At each end of a slide's travel a polyurethane buffer catches the carriage. Design the block that holds the buffer.

The block stands on the base's aluminium floor, which is 12 mm thick within 6 mm of the buffer's axis and may be drilled and tapped. Take the buffer's seat as x = 0, with the block behind it, and the floor as z = 0. The buffer is 25 mm in diameter, with an M6 stud 10 mm long; its axis is 26 mm above the floor. It pushes back with up to 6 kN along x when the carriage hits it.

There is room for 82 mm behind the seat, 15 mm to each side of the axis and 45 mm above the floor. Screws can be reached only from above. Dry chips and dust may get in. We need 600 a year.

The blow is 6 kN at 26 mm height, so the block must neither slide nor tip. A dowel of 8 mm takes the sliding: 6,000 N / 50.3 mm² = 119 MPa in shear. Two M6 screws take the tipping moment of 156 N m.

Length is what helps the screws. At 56 mm the front screw, 21 mm behind the seat, stands 35 mm from the heel and the rear one 8 mm. The front one is then pulled with 156,000 × 35 / (35² + 8²) = 4.2 kN. It can't move much further forward, because the drilling for the buffer's stud ends about 1 mm from its counterbore.

The block is milled from 6061-T6 bar, 26 wide and 39 high. Counterbores 10 mm deep let 40 mm screws reach 11 mm into the floor. The dowel's hole is 0.02 mm over size, so the block lifts off and the pin stays in the base.

The model, in CadQuery:

```python
"""Stop block. The buffer stands on its face at x = 0. A dowel takes the blow, and two screws keep the block from tipping."""

import cadquery as cq

LEAD_IN = 0.5
CLEAR = {3: 3.4, 4: 4.5, 5: 5.5, 6: 6.6}
CBORE = {3: 6.5, 4: 8, 5: 9.5, 6: 11}
TAP_DRILL = {3: 2.5, 4: 3.3, 5: 4.2, 6: 5, 8: 6.8}
RUN_OUT = 3  # drilled depth under a blind thread
FLOOR_Z = 12
DOWEL_PRESS = 0.02
REAM_STOCK = 0.2
REAM_SHORT = 0.5
STOP_L = 56
STOP_W = 26
STOP_H = 39
STOP_SCREW_XS = (-21, -48)
STOP_CBORE = 10
STOP_DOWEL = 8
STOP_DOWEL_X = -34
STOP_DOWEL_HOLE = 14
BUFFER_THREAD = 11.5
BUFFER_Z = 38


def tapped(wp, size, depth):
    """A blind thread and the tap drill's hole under it."""
    return wp.cboreHole(TAP_DRILL[size], size, depth, depth + RUN_OUT)


def reamed(wp, d, depth):
    """A blind dowel hole, and the drill's hole under it."""
    return wp.cboreHole(round(d) - REAM_STOCK, d, depth, depth + REAM_SHORT)


block = (
    cq.Workplane("XY", origin=(-STOP_L, 0, 0))
    .box(STOP_L, STOP_W, STOP_H, centered=(False, True, False))
    .faces(">Z")
    .workplane(origin=(0, 0, STOP_H))
    .pushPoints([(x, 0) for x in STOP_SCREW_XS])
    .cboreHole(CLEAR[6], CBORE[6], STOP_CBORE)
)

block = reamed(
    block.faces("<Z").workplane(origin=(STOP_DOWEL_X, 0, 0)),
    STOP_DOWEL + DOWEL_PRESS,
    STOP_DOWEL_HOLE,
)
# The chamfer at the mouth of the dowel hole, the widest bore in the underside
block = (
    block.faces("<Z")
    .edges("%CIRCLE")
    .edges(cq.selectors.RadiusNthSelector(-1))
    .chamfer(LEAD_IN - DOWEL_PRESS / 2)
)

block = tapped(
    block.faces(">X").workplane(origin=(0, 0, BUFFER_Z - FLOOR_Z)),
    6,
    BUFFER_THREAD,
)

result = block
```
